A cover is needed for the wearer's side of a powered hip joint. It keeps clothing and fingers off a sensor and cable plugs.

Datum: the joint axis is x, from the drive case's middle plane; z runs up the case.

- The case face is flat at x = 18 mm, with M3 threads at (y, z) = (0, −44), (−43, −20), (−64, 58) and (10, 132).
- A sensor on the joint axis is 38 mm across, with ears 58 mm apart end to end along z. It stands 4.2 mm high with its screws. Its thin leads rise near y = −22.
- Two 6.4 mm cables bend within y −36 to −2, z 66 to 107, out to x = 32. One leaves toward −y at z = 97, the other downward at y = −10, both at x = 27.
- Their split grommets need 11 × 13.6 mm windows in a 2 mm wall.
- A round motor cap, 60 mm across, stands above z = 140 at y = −36.
- Nothing may pass x = 40.
- Loads: knocks and cable tugs. Indoor use, 80 a year.

Eighty a year won't pay for a mould, and the shape has pockets at several depths, so I print it in PA12 powder.

The base is a 2 mm plate on the case face, held at the four threads. Height is added only where something lies beneath. Over the sensor the hood rises to x = 25, leaving a 5 mm deep space for its 4.2 mm. A narrow channel leads its wires up to the plugs.

Over the cable bends a box rises to x = 35, with 2 mm walls and roof. The two grommet windows are cut in its side and bottom walls, so each cable leaves straight and its grommet takes the tug. The box's outer edges are rounded 2.5 mm, because the wearer may touch them.

The motor cap stands 12 mm further out than the case. A slice of a cone, growing from 19 to 30 mm radius, rises below it and closes that ledge, where clothing would catch.

The part in build123d (millimetres):

```python
"""Hip hood left."""

import math
from functools import cache
from build123d import *

CUT = Mode.SUBTRACT
CLEAR = {3: 3.4, 4: 4.5, 5: 5.5, 6: 6.6}
PRINTED = 0.4
SCREW_Y = -36
TILT = {"hip": 14, "knee": 11}  # the hip motor leans back, the knee motor forward
CASE_TOP = {"hip": 140, "knee": 195}
CASE_HALF = 18
CASE_R = 55
CASE_BACK = 28
MILL_R = 3.5
CAP_D = 60
COVER_SCREWS = {"hip": [(0, -44), (-43, -20), (-64, 58), (10, 132)], "knee": [(0, -44), (-43, -20), (-49, 44), (-49, 150)]}
COVER, HOOD_TOP, HOOD_BOSS = 2, 35, 25
DRIVER_SIZE, DRIVER_Y, DRIVER_DROP = (38, 68), 3.5, 51  # the board's middle lies this far under the case's top
DRIVER_HOLES = [(0, -30), (0, 30)]
BUS_CABLE = 6.4
FOOT_LEAD = 2.8
PORTS = {BUS_CABLE: (11, 13.6), FOOT_LEAD: (8, 7)}
PORT_X = 27
BRACKET_Y = (120, 136)
SOCKET_BOLTS, STAY_BOLT = [(0, 56), (0, 70)], (-24, 185)


def plane(axis, level=0.0):
    """The sketch plane across an axis: (y, z) across x, (x, z) across y, (x, y) across z."""
    return {"x": Plane.YZ.offset(level), "y": Plane.XZ.offset(-level), "z": Plane.XY.offset(level)}[axis]


def unit(axis):
    """The direction of "x", "-y" and so on."""
    return Vector(*(float(name == axis[-1]) for name in "xyz")) * (-1 if axis[0] == "-" else 1)


def turned(point, degrees):
    c, s = math.cos(math.radians(degrees)), math.sin(math.radians(degrees))
    return (point[0] * c - point[1] * s, point[0] * s + point[1] * c, *point[2:])


def legs_of(corners, closed=False):
    """The straights and arcs of a line through corners (u, v, radius): each as start, heading, length and signed radius (0 if straight)."""
    points, legs = [Vector(*c[:2]) for c in corners], []
    count, start = len(points), points[0]
    for k in range(0 if closed else 1, count + closed):
        here, before, after = points[k % count], points[k - 1], points[(k + 1) % count]
        heading, radius = (here - before).normalized(), sum(corners[k % count][2:])
        angle = math.atan2(heading.cross(after - here).Z, heading.dot(after - here))
        setback = radius * math.tan(abs(angle) / 2)
        if k:
            straight = (here - start).dot(heading) - setback
            assert straight > -1e-6, f"no room for the radius at {corners[k % count]}"
            legs += [(start, heading, straight, 0)] * (straight > 1e-6)
            legs += [(here - heading * setback, heading, radius * abs(angle), math.copysign(radius, angle))] * (radius > 0)
        start = here + (after - here).normalized() * setback
    return legs


def along(legs, distance):
    """The point and heading at a distance along such a line."""
    for k, (start, heading, length, radius) in enumerate(legs):
        if distance <= length or k == len(legs) - 1:
            if not radius:
                return start + heading * distance, heading
            left, angle = Vector(-heading.Y, heading.X), distance / radius
            return start + (heading * math.sin(angle) + left * (1 - math.cos(angle))) * radius, heading * math.cos(angle) + left * math.sin(angle)
        distance -= length


def outline(corners):
    """A sketch through corners (u, v) or (u, v, radius)."""
    edges = []
    for leg in legs_of(corners, closed=True):
        a, b, c = (along([leg], leg[2] * share)[0] for share in (0, 0.5, 1))
        edges.append(Edge.make_three_point_arc(a, b, c) if leg[3] else Edge.make_line(a, c))
    return Face(Wire(edges))


def rect(u0, u1, v0, v1, radius=0):
    return outline([(u0, v0, radius), (u1, v0, radius), (u1, v1, radius), (u0, v1, radius)])


def disc(d, at=(0, 0)):
    return Pos(*at) * Face(Wire.make_circle(d / 2))


def pad(axis, start, end, sketch, mode=Mode.ADD):
    """Extrudes a sketch along an axis, from one level to another."""
    return extrude(plane(axis, min(start, end)) * sketch, abs(end - start), dir=unit(axis), mode=mode)


def holes(axis, start, end, d, spots=((0, 0),), mode=CUT):
    extrude([plane(axis, min(start, end)) * disc(d, spot) for spot in spots], abs(end - start), dir=unit(axis), mode=mode)


def rim(part, axis, end):
    """The outer edges of the first (0) or last (-1) face along an axis."""
    return part.faces().filter_by(axis).sort_by(axis)[end].outer_wire().edges()


def on_hip(point):
    """A place (y, z) of the pelvis, in the hip drive's own coordinates."""
    return turned((-point[0], *point[1:]), -TILT["hip"])


def knee_bolts():
    return [turned(spot, -TILT["knee"]) for spot in (*SOCKET_BOLTS, STAY_BOLT)]


def driver_window(joint, play=0.0, tabs=True):
    """The driver board goes in from outside through this window, onto a tab at each end."""
    y, z, tip = DRIVER_SIZE[0] / 2 + 1.5 - play, DRIVER_SIZE[1] / 2 + 2 - play, DRIVER_HOLES[1][1] - MILL_R
    half = [(-y, -z, 4), *[(side * MILL_R, -level, MILL_R) for side, level in ((-1, z), (-1, tip), (1, tip), (1, z)) if tabs], (y, -z, 4)]
    return Pos(DRIVER_Y, CASE_TOP[joint] - DRIVER_DROP) * outline(half + [(-u, -v, r) for u, v, r in half])


def cable_ports(joint):
    """Where cables pass the hood of a drive: (x, y, z), the way out, and their diameter."""
    middle = CASE_TOP[joint] - DRIVER_DROP
    if joint == "knee":
        return {"in": ((PORT_X, -10, middle - 54), "-z", BUS_CABLE), "foot": ((PORT_X + 1, -31, middle - 54), "-z", FOOT_LEAD)}
    return {"in": ((PORT_X, -38, middle + 8), "-y", BUS_CABLE), "out": ((PORT_X, -10, middle - 26), "-z", BUS_CABLE)}


def port_sketch(cable, flange=0):
    x, y = (size / 2 for size in PORTS[cable])
    return rect(-x, x, -y - flange, y + flange, 1)


@cache
def side_cover(joint, hood):
    """A drive's side plate, with the cone that runs up to the motor cap; the hood covers the cables' plugs and the joint's encoder."""
    top, middle, face = CASE_TOP[joint], CASE_TOP[joint] - DRIVER_DROP, CASE_HALF + COVER
    edge, back = CASE_R - 2, CASE_BACK - 2
    corners = [(-edge, -edge, edge), (back, -edge, back)]
    if joint == "knee":
        corners += [(back, 38, 4), (-10, 44, 3), (1, 104, 3), (1, top - 1)] if hood else [(back, top - 1, 5)]
        corners += [(-68, top - 1, 2), (-68, top - 14, 20), (-edge, top - 52, 30)]
    elif hood:
        corners += [(back, top - 1, 5), (-70, top - 1, 4), (-72, 50, 10), (-edge, 24, 20)]
    else:
        corners = [on_hip((92, -42, 24)), (back, -edge, back), (back, top - 1, 5), (-72, top - 1, 4), on_hip((BRACKET_Y[0] - 2, 108, 4)), on_hip((BRACKET_Y[0] - 2, 48, 60))]
    with BuildPart() as cone:
        with Locations((0, SCREW_Y, top - 16)):
            Cone(face - 1, CAP_D / 2, 30)
        split(bisect_by=plane("x", CASE_HALF + 1))
    with BuildPart() as cover:
        pad("x", CASE_HALF, face, outline(corners))
        if hood:
            bottom = min(at[2] for at, _, _ in cable_ports(joint).values())
            pad("x", face, HOOD_TOP, rect(-39, 1, bottom - 1, middle + 22, 3))
            fillet(rim(cover, Axis.X, -1), 2.5)
            pad("x", face, HOOD_BOSS, outline([(-26.5, -33, 22), (23, -33, 22), (23, 33, 20), (-17.5, 33, 4), (-17.5, bottom + 1), (-26.5, bottom + 1)]))
            if joint == "knee":
                pad("x", CASE_HALF - COVER, CASE_HALF - PRINTED, driver_window(joint, PRINTED, tabs=False))  # shuts the window behind the thigh's sleeve
                pad("x", CASE_HALF - COVER, CASE_HALF, rect(-12, 1, middle - 34, middle + 34))
            pad("x", CASE_HALF - COVER, HOOD_TOP - COVER, rect(-37, -1, bottom + 1, middle + 20, 1), CUT)
            pad("x", CASE_HALF, HOOD_BOSS - COVER, outline([(-25, -31, 20), (21, -31, 20), (21, 31, 18), (-19, 31, 6), (-19, bottom + 6), (-25, bottom + 6)]), CUT)
            for (x, y, z), way, d in cable_ports(joint).values():
                level, spot = (z, (x, y)) if way == "-z" else (y, (x, z))
                pad(way[1], level - COVER / 2, level + COVER / 2, Pos(*spot) * port_sketch(d), CUT)
        elif joint == "knee":
            holes("x", CASE_HALF, face, 12, knee_bolts())
        add(cone.part)
        holes("x", CASE_HALF, face, CLEAR[3], COVER_SCREWS[joint])
    return cover.part


result = side_cover('hip', True)
```
